- Closes a service opening in the steel deck of a welding machine's platform.
- The opening is 600 x 380 mm with 40 mm corner radii, in flat plate 19 mm thick. The deck around it is free for at least 60 mm on every side.
- People walk over it: take 1 kN under one foot at the middle.
- Nothing may stand up from it to catch a shoe or a trailing cable.
- One person lifts it off, a few times a year.
- Indoors, with flux dust and dragged leads. 60 a year.

A flat plate lying on the deck needs no ledge welded into the opening; in return, its edge stands 6.35 mm above the deck. It laps the opening by 30 mm all round, which makes it 660 x 440 mm.

With only 0.5 mm broken off, that edge would be a nearly square step that can catch a shoe or a dragged cable. So the upper edge has a bevel of 5 mm at 45 degrees all round. It starts only 1.35 mm above the deck, and there is still 3.3 mm of flat beside the screw heads.

At 6.35 mm thick it is stiff underfoot. Taking a strip as wide as the 380 mm span, 1 kN gives (1,000 x 380 / 4) / (380 x 6.35² / 6) = 37 MPa and sinks about 0.7 mm. It weighs 14.2 kg, which one person can lift, but it lies flat on the deck all round, and fingers can't get under it. So it has two M12 threads through the plate, 400 mm apart on its long centre line, for eye bolts that are screwed in to lift it and taken out again. An M8 eye is only 20 mm wide, too tight for a gloved finger; an M12 eye is 30 mm. The threads are open below, so the bolts push any flux dust out.

S235 is enough at that stress. The outline is laser cut with 10 mm corners, the bevel is milled along it, and 0.5 mm is broken off the lower edge because hands grip it. Four countersunk M6 holes on 630 x 410 mm fall on the middle of the lap. The countersinks are 3.4 mm deep, so the heads lie flush and leave 2.9 mm of plate beneath.

The model, in OpenSCAD:

```openscad
// Hatch cover.

$fn = 96;

SCREW = 6;
CLEAR = 6.6;
SUNK_HEAD = 2.24;  // ISO 10642, times the thread's diameter
EDGE_BREAK = 0.5;  // ground off the outline of the large flat plates, where a hand meets it
HATCH = [600, 380];
HATCH_LAP = 30;
HATCH_T = 6.35;
HATCH_R = 10;
HATCH_BEVEL = 5;  // along the upper edge, so that it catches no shoe or cable
EYE_BOLT = 12;
EYE_BOLTS_APART = 400;  // screwed in only to lift the cover
HATCH_SCREWS = [HATCH[0] + HATCH_LAP, HATCH[1] + HATCH_LAP];
SIDES = [-1, 1];
eps = 0.01;

module grid(width, height) {
    for (sx = SIDES, sy = SIDES)
        translate([sx * width / 2, sy * height / 2, 0])
            children();
}

module hole(diameter, depth) {
    translate([0, 0, -eps])
        cylinder(d = diameter, h = depth + 2 * eps);
}

module countersunk(size, clear, depth) {
    sink = (SUNK_HEAD * size - clear) / 2;
    hole(clear, depth);
    translate([0, 0, depth - sink])
        cylinder(r1 = clear / 2, r2 = clear / 2 + sink + eps, h = sink + eps);
}

module plate() {
    hull()
        grid(HATCH[0] + 2 * (HATCH_LAP - HATCH_R), HATCH[1] + 2 * (HATCH_LAP - HATCH_R)) {
            cylinder(r1 = HATCH_R - EDGE_BREAK, r2 = HATCH_R, h = EDGE_BREAK);
            translate([0, 0, HATCH_T - HATCH_BEVEL])
                cylinder(r1 = HATCH_R, r2 = HATCH_R - HATCH_BEVEL, h = HATCH_BEVEL);
        }
}

difference() {
    plate();
    grid(HATCH_SCREWS[0], HATCH_SCREWS[1])
        countersunk(SCREW, CLEAR, HATCH_T);
    for (s = SIDES)
        translate([s * EYE_BOLTS_APART / 2, 0, 0])
            hole(EYE_BOLT, HATCH_T);  // tapped M12, drawn at the thread's outer diameter
}
```
